A sheet-metal trough guides an energy chain across a transfer cart's steel deck. Two of these hold its side wall to the deck.

- The deck has an M6 threaded hole 36 mm from the outside of the trough's wall.
- The wall is 1.9 mm sheet and 115 mm high, with a 6.6 mm hole 60 mm above the deck. The chain runs close inside it, so only a low screw head may stand there.
- A boot against the trough can push with 300 N at the height of that hole.
- Wash water and concrete dust reach it.
- The trough must come off without disturbing the deck.

A small angle bracket does this, laser cut from S235 and bent once. The trough's screw goes in from the chain's side, where a nut would be in the way, so the thread belongs in the bracket. That sets the thickness: 6.35 mm takes an M6 thread that an 8 mm button-head screw nearly fills after passing the sheet.

The push gives 300 N × 60 mm = 18 N·m. Across the foot's 40 mm width, less its 6.6 mm hole, that is 80 MPa, so the clip won't fold.

The foot is 50 mm long, which leaves 14 mm from the deck bolt's centre to the edge. The upright is 80 mm, 20 mm above its thread's centre. The inside bend radius of 7 mm ends well short of the bolt's head. It is zinc plated, since paint would clog the thread.

CAD program (build123d, mm):

```python
"""Trough clip."""

from build123d import *

T6 = 6.35
CLEAR = {5: 5.5, 6: 6.6, 8: 9, 10: 11, 12: 13.5, 16: 17.5, 20: 22}  # ISO 273 medium
CLIP_W = 40
CLIP_L = 50
CLIP_H = 80
CLIP_BOLT = 36
CLIP_SCREW_Z = 60
HIGH = (Align.CENTER, Align.CENTER, Align.MAX)
CUT = Mode.SUBTRACT
X, Y, Z = Vector(1, 0, 0), Vector(0, 1, 0), Vector(0, 0, 1)


def facing(point, way):
    """The place of a part whose own z points that way."""
    return Plane(point, x_dir=Y if abs(way.X) > 0.5 else X, z_dir=way).location


def drilled(d, depth, points, way=Z):
    """Holes in the open part, from faces that look that way."""
    with Locations(*[facing(p, way) for p in points]):
        Cylinder(d / 2, depth, align=HIGH, mode=CUT)


def beside(skin, t):
    """The other skin of a bent sheet, t to the left of the given one."""
    points = [Vector(p) for p in skin]
    lefts = [Z.cross((b - a).normalized()) for a, b in zip(points, points[1:])]
    steps = [lefts[0], *((m + n) / (1 + m.dot(n)) for m, n in zip(lefts, lefts[1:])), lefts[-1]]
    return [tuple(p + step * t)[:2] for p, step in zip(points, steps)]


def folded(skin, t, radius):
    """The section of a bent sheet whose metal lies left of the skin."""
    other = beside(skin, t)
    with BuildSketch() as section:
        Polygon(*skin, *other[::-1], align=None)
        for a, b, c, inner in zip(skin, skin[1:], skin[2:], other[1:]):
            left = (Vector(b) - Vector(a)).cross(Vector(c) - Vector(b)).Z > 0
            fillet(section.vertices().sort_by_distance(b)[0], radius + t * left)
            fillet(section.vertices().sort_by_distance(inner)[0], radius + t * (not left))
    return section.sketch


section = folded([(-CLIP_L, 0), (0, 0), (0, CLIP_H)], T6, 7)
with BuildPart() as clip:
    with BuildSketch(Plane.XZ):
        add(section)
    extrude(amount=CLIP_W / 2, both=True)
    drilled(CLEAR[6], T6, [(-CLIP_BOLT, 0, T6)])
    drilled(6, T6, [(0, 0, CLIP_SCREW_Z)], X)

result = clip.part
```
